When a 1U console is shut, one front piece closes it, carries its handle and locks it to the rack ears.

Datum: centre x = 0, console underside z = 0; the back of the piece lies in the plane of the ears' front.
- The screen unit's front flange is behind it, x ±205, flat from z 20 to 40.
- Rack ears reach x ±241.3 and have M4 threads at x ±232.55, z 21.8. Captive thumbscrews there need a 6.35 mm seat, 1.5 mm deep.
- Rack screws at x ±232.55, z 5.95 carry cup washers 16 mm across and must stay reachable.
- Two handle posts, 14 mm across, are held by M4 screws at x ±50, z 31.
- The opening to hide is x ±220, z 0 to 43. The rack unit ends at z 44.
- Someone may pull the handle with 100 N while both thumbscrews are in.
- 2,000 are needed a year.

The strip has to cover the opening and yet leave the rack screws free, which gives it its outline: 442 x 43.6 mm in the middle, with ends only 14.5 mm high that run out to the ears' full 482.6 mm. The ends pass the cup washers with 0.6 mm to spare.

It is flat 1.5 mm DC01 steel, cut by laser, spot-welded to the screen unit and powder-coated. The thumbscrews' seats are reamed to size, since a press fit depends on them.

If the handle is pulled while locked, each end takes 50 N at 11.5 mm from its root. With 5.4 mm³ of section modulus that is about 106 MPa, below the steel's least yield of 140 MPa. Corners are rounded to 2 mm, also where the ends meet the middle. The post holes are 4.5 mm, clear for M4.

The model, in FreeCAD:

```python
"""Front strip."""

import FreeCAD as App
import Part
from FreeCAD import Vector

SIDES = (-1, 1)
T_STRIP = 1.5
RACK_W = 482.6
RACK_SCREWS = 465.1
U_H = 43.6
MID = U_H / 2
STRIP_X, STRIP_TAB = 221, 14.5
HANDLE_SPAN = 100
HANDLE_Z = 31
FERRULE_HOLE = 6.35
POST_SEATS = [(s * HANDLE_SPAN / 2, HANDLE_Z) for s in SIDES]
THUMB_SEATS = [(s * RACK_SCREWS / 2, MID) for s in SIDES]

# the ends clear cup washers of 16 on the rack screws
tabs = Part.makeBox(
    RACK_W, T_STRIP, STRIP_TAB, Vector(-RACK_W / 2, -T_STRIP, MID - STRIP_TAB / 2)
)

strip = Part.makeBox(2 * STRIP_X, T_STRIP, U_H, Vector(-STRIP_X, -T_STRIP, 0))
strip = strip.fuse(tabs).removeSplitter()
corners = [e for e in strip.Edges if e.BoundBox.YLength > T_STRIP / 2]
strip = strip.makeFillet(2, corners)

holes = [
    Part.makeCylinder(d / 2, T_STRIP + 2, Vector(x, -T_STRIP - 1, z), Vector(0, 1, 0))
    for seats, d in ((POST_SEATS, 4.5), (THUMB_SEATS, FERRULE_HOLE))
    for x, z in seats
]
strip = strip.cut(holes)

result = strip
Part.show(result)
```
